A belt pulls a carriage between two rubber bumpers, and an optical switch finds its home. One bracket on top of the carriage serves all three. Datum: x from the guide rod's axis, y from the carriage's mid-plane, z from the top of its side plates.

- Side plates: M3 threads at x 46 and 60, y ±25.
- Belt clamp: its foot lies on the bracket's top, 2 mm above the datum, out to x 71.8. M3 screws come from below at x 56.8, y ±7.6.
- Bumpers: 15 mm across, at x 30, z 11.5; they must meet the bracket at y ±30.
- Switch: slot 5 mm wide at x 32.5, open downward, from z 15.5 to 23.5. Its body covers x 26 to 39. The beam must be blocked over the last 20 mm of travel; at the end of travel it stands at y 8.
- Load: 60 N from the belt, also against a bumper.
- 100 a year, damp air.

Everything asked for is a flat seat with three faces standing up from it, so one laser-cut sheet of 2 mm 304 does it with three bends. Stainless needs no coating on its cut edges.

The two stop tabs are 20 mm wide with outer faces at y ±30. They are 14 mm high, which passes 1.5 mm under the switch and still gives the bumper 10 mm of flat face. With 60 N at the very top, a tab sees 60 × 13 = 780 N·mm, or 59 MPa on a 20 × 2 mm section.

The home flag is 22 mm high and stands in the middle of the slot with 1.5 mm on each side. It reaches 6.5 mm into the slot. Being 28 mm wide, it blocks the beam over the last 22 mm of travel.

Inner bend radii are 2 mm. Relief slots beside the flag keep its bend from tearing the base.

CAD program (build123d, mm):

```python
"""Drive bracket."""

import math
from typing import NamedTuple
from build123d import *

LEAD = 0.4  # lead-in of seats
MOTOR_X = 56.5
BELT_PITCH = 5.08
BELT_BACK = 0.78
DRIVE_TEETH = 18
IDLER_TEETH = 12
DRIVE_R, IDLER_R = (teeth * BELT_PITCH / math.tau for teeth in (DRIVE_TEETH, IDLER_TEETH))
RUN_X = MOTOR_X + DRIVE_R
SENSOR_X = 32.5
SIDE_T = 6
SIDE_GAP = 44
SIDE_IN = SIDE_GAP / 2
SHEET_T = 2
BEND = 2 * SHEET_T
BRACKET_Y, BRACKET_SCREW_X, RELIEF_W = 30, (46, 60), 2
STOP_TAB_X, STOP_TAB_W, STOP_TAB_H, FLAG_W, FLAG_H = 28, 20, 14, 28, 22
CLAMP_SCREW_Y = 1.5 * BELT_PITCH
CLAMP_FOOT_SCREW = 15
CLAMP_X = RUN_X + BELT_BACK
CLEAR = {3: 3.4, 4: 4.5}
DRILL_POINT = 0.3
X, Y, Z = Vector(1, 0, 0), Vector(0, 1, 0), Vector(0, 0, 1)
DOWN = (Align.CENTER, Align.CENTER, Align.MAX)


class Bore(NamedTuple):
    at: tuple
    along: Vector
    d: float
    depth: float
    through: bool = True
    tap: int = 0
    tap_depth: float = 0
    ream: bool = False
    sink: tuple = ()  # diameter and depth of a counterbore


def clearance(m, at, along, depth, sink=0):
    return Bore(at, along, CLEAR[m], depth, sink=(2 * m, sink) if sink else ())


def seat(hole, lift=0):
    """The mouth of a hole, with z pointing out of it."""
    return Location(Plane(Vector(hole.at) - hole.along * lift, z_dir=-hole.along))


def drill(holes):
    """Cuts holes into the part that is being built."""
    for hole in holes:
        with Locations(seat(hole)):
            Cylinder(hole.d / 2, hole.depth, align=DOWN, mode=Mode.SUBTRACT)
            if hole.tap:
                Cylinder(hole.tap / 2, hole.tap_depth, align=DOWN, mode=Mode.SUBTRACT)
            if hole.sink:
                Cylinder(hole.sink[0] / 2, hole.sink[1], align=DOWN, mode=Mode.SUBTRACT)
            if hole.ream:
                Cone(hole.d / 2, hole.d / 2 + LEAD, LEAD, align=DOWN, mode=Mode.SUBTRACT)
            if not hole.through:
                with Locations((0, 0, -hole.depth)):
                    Cone(0, hole.d / 2, DRILL_POINT * hole.d, align=DOWN, mode=Mode.SUBTRACT)


def upstand(plane, height, t):
    """The section of a bent-up flange whose outer corner lies at the plane's origin."""
    with BuildSketch(plane) as section:
        with Locations((-2 * t, 2 * t)):
            Circle(2 * t)
            Circle(t, mode=Mode.SUBTRACT)
        Rectangle(2 * t, 2 * t, align=(Align.MAX, Align.MIN), mode=Mode.INTERSECT)
        with Locations((0, 2 * t)):
            Rectangle(t, height - 2 * t, align=(Align.MAX, Align.MIN))
    return section.sketch


FLAG_X = SENSOR_X - SHEET_T / 2
BRACKET_FLANGES = [((STOP_TAB_X, -BRACKET_Y), -Y, STOP_TAB_W, STOP_TAB_H), ((STOP_TAB_X, BRACKET_Y), Y, STOP_TAB_W, STOP_TAB_H),
                   ((FLAG_X, 0), -X, FLAG_W, FLAG_H)]
BRACKET_HOLES = [clearance(3, (x, side * (SIDE_IN + SIDE_T / 2), SHEET_T), -Z, SHEET_T) for x in BRACKET_SCREW_X for side in (-1, 1)]
BRACKET_CLAMP_HOLES = [clearance(3, (CLAMP_X - CLAMP_FOOT_SCREW, side * CLAMP_SCREW_Y, 0), Z, SHEET_T) for side in (-1, 1)]


def bracket_base():
    left, right = STOP_TAB_X - STOP_TAB_W / 2, CLAMP_X
    with BuildSketch() as base:
        with Locations((right, 0)):
            Rectangle(right - left, 2 * (BRACKET_Y - BEND), align=(Align.MAX, Align.CENTER))
            Rectangle(right - left - STOP_TAB_W - 2 * RELIEF_W, 2 * BRACKET_Y, align=(Align.MAX, Align.CENTER))
        with Locations((FLAG_X + BEND, 0)):
            Rectangle(FLAG_H, FLAG_W + 2 * RELIEF_W, align=(Align.MAX, Align.CENTER), mode=Mode.SUBTRACT)
            with GridLocations(0, FLAG_W + RELIEF_W, 1, 2):
                SlotOverall(2 * RELIEF_W, RELIEF_W, mode=Mode.SUBTRACT)
    return base.sketch


with BuildPart() as bracket:
    extrude(bracket_base(), amount=SHEET_T)
    for corner, way, width, height in BRACKET_FLANGES:
        extrude(upstand(Plane(corner, way, way.cross(Z)), height, SHEET_T), amount=width / 2, both=True)
    drill(BRACKET_HOLES + BRACKET_CLAMP_HOLES)

result = bracket.part
```
